A live contact pin, 7 mm across, stands in a plastic well under a battery unit. Design the tip that keeps fingers off its end.

- The pin's end has a 3.5 mm hole, 6 mm deep. The tip must stay in it for good.
- The well is 16 to 16.6 mm wide, so a 12 mm test finger can't pass beside the pin but can reach its end.
- When units are joined, the pin goes through a 7.5 mm entry into a socket with four sprung fingers. They are closed to 6.7 mm, behind a lead-in 7.9 mm wide. The tip goes first and must open them.
- On the way out, the fingers must not catch on the tip.
- There is room for 8 mm between the pin's end and the unit's underside, and for 12 mm beyond the pin's end inside the socket.
- The pin carries 100 A and gets warm.
- 48,000 a year.

The tip has to insulate, wedge four copper fingers apart and stay put in a warm pin. Glass filled nylon is stiff and heat resistant enough, and a part this small, at 48,000 a year, is an obvious moulding.

It covers the pin's end with 4 mm of plastic. A test finger stops there, because the well is too narrow for it to go on beside the pin.

The nose is 4 mm across, so it enters the 7.5 mm opening even when well off centre. It widens to 6.8 mm, which starts to open the fingers before they meet metal. I keep it 0.2 mm smaller than the pin: a plastic rim standing proud would catch the fingers as the pin is withdrawn.

The spigot is 3.6 mm across, a press fit of 0.1 mm in the hole, and its end is tapered to start easily. It is 5.5 mm long in a 6 mm hole. The moulding gate sits on its end, and the spare 0.5 mm takes what is left of it.

The model, in OpenSCAD:

```openscad
// Pin cap. Keeps a finger from the pin, and opens the socket's fingers for it. Origin: on the pin's end.

$fn = 96;

PIN_D = 7;
CAP_D = PIN_D - 0.2;
CAP_H = 4;
CAP_NOSE = 4;
CAP_HOLE = 3.5;
CAP_SPIGOT_D = 3.6;
CAP_SPIGOT_L = 6;

// Revolves a (diameter, height) profile about the z axis.
module turned(profile) {
    rotate_extrude()
        polygon([for (p = profile) [p[0] / 2, p[1]]]);
}

turned([
    [0, -CAP_H],
    [CAP_NOSE, -CAP_H],
    [CAP_D, -0.5],
    [CAP_D, 0],
    [CAP_SPIGOT_D, 0],
    [CAP_SPIGOT_D, CAP_SPIGOT_L - 1.5],
    [CAP_HOLE - 0.5, CAP_SPIGOT_L - 0.5],
    [0, CAP_SPIGOT_L - 0.5]
]);
```
